A pool cleaner's wheel needs a cover over its hub screw that a service hand can lift off and refit. Heights run outward from the tyre's inboard face: the wheel has a round pocket 130.2 mm across with its floor at 13.3 mm and its edge at 17.8 mm, and six windows of 9° at equal spacing, each with a ledge 64.6 mm from the axis facing inboard at 12.4 mm; a gear runs just inboard of the web, whose back is at 11 mm. The screw head, 12 mm across, reaches 23.6 mm, and the cap should stay below 27 mm; it lives in sun and chlorinated water, must flood freely, and 80,000 are used a year.

The screw head at 23.6 mm and the limit of 27 mm leave room for a shallow dome. It rises 8 mm to 25.8 mm with a 1.5 mm wall, which clears the head by 0.7 mm. ASA keeps its colour in the sun, and injection moulding forms the tabs with the dome.

Six tabs, 0.6 mm thick and 7° wide, stand free in gaps in the rim. Their barbs catch 0.4 mm behind the ledges and end flush with the back of the web, clear of the gear. Bending strain on entry is about 1.5 × 0.6 × 0.4 / 4.6² = 1.7 %. ASA stands about 2 % in a single bend, and less when the bend is repeated; tabs 1 mm thick would reach 2.8 % and might whiten or crack. Even 1.7 % is acceptable only because the cap comes off rarely.

A notch 10 mm wide in the edge takes a screwdriver. It is cut right through, from the top of the dome to the foot of the rim and in to 61 mm from the axis, so a blade passes under the dome's skin and lifts it with a twist. A step 0.9 mm deep from the side, with solid rim below it, would give the blade nothing to lift. Six curved slots round the centre let water in. With the axle level, the air above them leaves through the gaps beside the tabs.

The part in CadQuery (millimetres):

```python
"""Hub cap."""

import math
import cadquery as cq

WHEEL_WALL = 2.3
WEB_Z = 11
CAP_R, CAP_Z, CAP_RISE, CAP_WALL, CAP_FOOT_Z = 64.5, 17.8, 8, 1.5, WEB_Z + WHEEL_WALL
CAP_SLOTS, CAP_SLOT_R = 6, 12
CAP_TABS, TAB_ANGLE, TAB_T, TAB_ROOT, TAB_BARB, CATCH_Z = 6, 7, 0.6, CAP_Z - 1, 0.5, WEB_Z + 1.4  # the cap's spring tabs


def polar(radius, degrees):
    return radius * math.cos(math.radians(degrees)), radius * math.sin(math.radians(degrees))


def round_the_cap(angle, *profile):
    """A profile of (radius, height) points, swept through an angle at each of the cap's tabs."""
    sector = cq.Workplane("XZ").polyline(profile).close().revolve(angle, (0, 0, 0), (0, 1, 0))
    return sector.newObject([
        sector.val().rotate((0, 0, 0), (0, 0, 1), 360 * (k + 0.5) / CAP_TABS - angle / 2)
        for k in range(CAP_TABS)
    ])


def cap_dome(inset=0.0):
    """The room under the hub cap's dome."""
    top, edge_r = CAP_Z + CAP_RISE - inset, CAP_R - inset - 0.1
    sphere_r = (edge_r**2 + CAP_RISE**2) / (2 * CAP_RISE)
    half = math.atan2(CAP_RISE, edge_r)  # half the angle that the arc spans
    return (
        cq.Workplane("XZ")
        .moveTo(0, top)
        .threePointArc(
            (sphere_r * math.sin(half), top - sphere_r * (1 - math.cos(half))),
            (edge_r, CAP_Z - inset),
        )
        .lineTo(CAP_R - inset, CAP_FOOT_Z)
        .lineTo(0, CAP_FOOT_Z)
        .close()
        .revolve(360, (0, 0, 0), (0, 1, 0))
    )


def tab_gaps():
    """The gaps in the cap's rim in which its tabs stand free."""
    return round_the_cap(TAB_ANGLE + 2.4, (CAP_R - 2, WEB_Z), (CAP_R + 1, WEB_Z), (CAP_R + 1, TAB_ROOT), (CAP_R - 2, TAB_ROOT))


barb_r, root = CAP_R + TAB_BARB, TAB_ROOT + 0.2
cap = cap_dome().cut(cap_dome(CAP_WALL)).cut(tab_gaps())
cap = cap.union(round_the_cap(
    TAB_ANGLE, (CAP_R - TAB_T - 0.15, root), (CAP_R - 0.15, root), (CAP_R, CATCH_Z), (barb_r, CATCH_Z - 0.2),
    (barb_r, CATCH_Z - 0.4), (CAP_R - 0.05, WEB_Z), (CAP_R - TAB_T, WEB_Z)))  # the barbs end flush with the web, clear of the pinion

slot_in, slot_out = CAP_SLOT_R - 2.2 / 2, CAP_SLOT_R + 2.2 / 2
slot = (
    cq.Workplane("XY", origin=(0, 0, CAP_Z))
    .moveTo(*polar(slot_out, -15))
    .threePointArc(polar(slot_out, 0), polar(slot_out, 15))
    .tangentArcPoint(polar(slot_in, 15), relative=False)
    .threePointArc(polar(slot_in, 0), polar(slot_in, -15))
    .tangentArcPoint(polar(slot_out, -15), relative=False)
    .close()
    .extrude(CAP_RISE + 1)
)
for k in range(CAP_SLOTS):
    cap = cap.cut(slot.rotate((0, 0, 0), (0, 0, 1), 360 * k / CAP_SLOTS))

# pry notch, right through the rim so that a blade gets under the dome
cap = cap.cut(cq.Workplane("XY").box(7, 10, 10, centered=(True, True, False)).translate((CAP_R, 0, WEB_Z)))

result = cap
```
